- Carries a bimetal switch that stops a compressor when its steel shell reaches 110 °C; it must pass on the shell's heat.
- The shell is round, 180 mm outside with a 5 mm wall, and holds helium at up to 27.5 bar. Its wall may not be drilled.
- The switch has an M4 stud 6 mm long under a flat hexagon 17 mm across. It is screwed on by hand after the shell has been painted, and has to sit flat.
- The switch weighs 12 g, so vibration is the only load.
- Wanted: 1,500 a year.

Since the wall must stay whole, the thread has to stand outside it. I weld on a plain steel boss, 16 mm across and 8 long, tapped M4 right through. The stud takes 6 mm, so 2 mm remain and it cannot bottom on the shell before the switch sits down.

The diameter nearly matches the switch's hexagon, which gives a full flat seat for the heat. The other end is flat too: on a 180 mm shell the gap at its edge is only 0.36 mm, which the weld fills, so the end needs no hollow.

Mild steel S235 welds to the shell without trouble. The boss is turned and tapped on the bar and parted off. Its thread is plugged while the shell is painted.

CAD program (OpenSCAD, mm):

```openscad
// Thermostat boss.

$fn = 96;

eps = 0.01;

M4 = [4, 0.7];
THERMOSTAT_BOSS = [16, 8];

outside = THERMOSTAT_BOSS[0];
inside = M4[0];
length = THERMOSTAT_BOSS[1];

difference() {
    cylinder(d = outside, h = length);
    translate([0, 0, -eps])
        cylinder(d = inside, h = length + 2 * eps);
}
```
